- Lower half of a plain bearing, in which the cradle of a leg exerciser swings.
- Datum: the bearing's axis and its middle. x is level across the axis, y along it.
- A chromed steel tube, 14 mm round, turns here by up to 90 degrees, slowly, all day, without upkeep.
- Cross pins in the tube have their inner faces at y ±28.2 and are to locate it sideways against this part.
- It stands on a steel plate 12 mm below the axis; the plate ends at x 18.
- Four M4 studs rise from the plate at x ±13, y ±18, and also hold a cap that meets this part at axis height.
- Worst load, with the leg nearly straight: 850 N level along x, and about 150 N down.
- Indoors, dust and disinfectant.
- 1,500 a year.

Chromed steel on acetal runs dry, and the pressure is low. The worst load is level, so this half meets it with only the 7 mm below the split; even if the cap takes no share, 850 N over 7 × 56 mm is 2.2 MPa. The part is moulded, parted at the plane where it meets the cap.

The bore is 14.3 mm, and the half shell round it is 3 mm thick. At 56 mm long it fills the space between the cross pins with 0.2 mm to spare at each end, so its end faces locate the tube.

A solid block 12 mm high would sink as it cools. Instead the shell has 3 mm flanges at the split and stands on four bosses round the studs and three ribs of 2.4 mm. The bosses carry the studs' clamping force straight down to the plate. Their holes widen from 4.3 mm at the split to 4.6 mm at the foot, and the ribs and outside have 0.6 to 1° of draft.

The model, in CadQuery:

```python
"""Hinge seat. Drawn upside down, with z from the bearing's axis down to the plate; it stands on four bosses and three ribs."""

import cadquery as cq

HIP = (926, 19)                         # hip hinge, x and z
INNER_D = 14
BEAM_Z = (7, 59)
HINGE_Y, HINGE_STUDS = 28, [(sx * 13, sy * 18) for sx in (-1, 1) for sy in (-1, 1)]

HINGE_BORE, HINGE_WALL, HINGE_X = INNER_D + 0.3, 3, 17.5
SEAT_H = HIP[1] - BEAM_Z[0]


def hinge_shell():
    """Half of the hip bearing above its split: a half round with two flanges."""
    plan = (
        cq.Workplane("XY")
        .placeSketch(cq.Sketch().rect(2 * HINGE_X - 0.4, 2 * HINGE_Y).vertices().fillet(4))
        .extrude(SEAT_H, taper=0.6)
    )
    return (
        cq.Workplane("XZ")
        .circle(HINGE_BORE / 2 + HINGE_WALL)
        .extrude(HINGE_Y + 1, both=True)
        .union(
            cq.Workplane("XZ")
            .rect(2 * HINGE_X, 2 * HINGE_WALL)
            .extrude(HINGE_Y + 1, both=True)
        )
        .intersect(plan)
    )


def hinge_bore():
    return cq.Workplane("XZ").circle(HINGE_BORE / 2).extrude(50, both=True)


studs = cq.Workplane("XY").pushPoints(HINGE_STUDS)
bosses = studs.eachpoint(cq.Solid.makeCone(4.1, 3.9, SEAT_H))
holes = studs.eachpoint(cq.Solid.makeCone(2.15, 2.3, SEAT_H))

webs = (
    cq.Workplane("XY", origin=(0, 0, 1))
    .pushPoints([(0, i * HINGE_STUDS[-1][1]) for i in (-1, 0, 1)])
    .rect(2 * HINGE_STUDS[-1][0], 2.4)
    .extrude(SEAT_H - 1, taper=1)
)

result = hinge_shell().union(bosses).union(webs).cut(hinge_bore()).cut(holes)
```
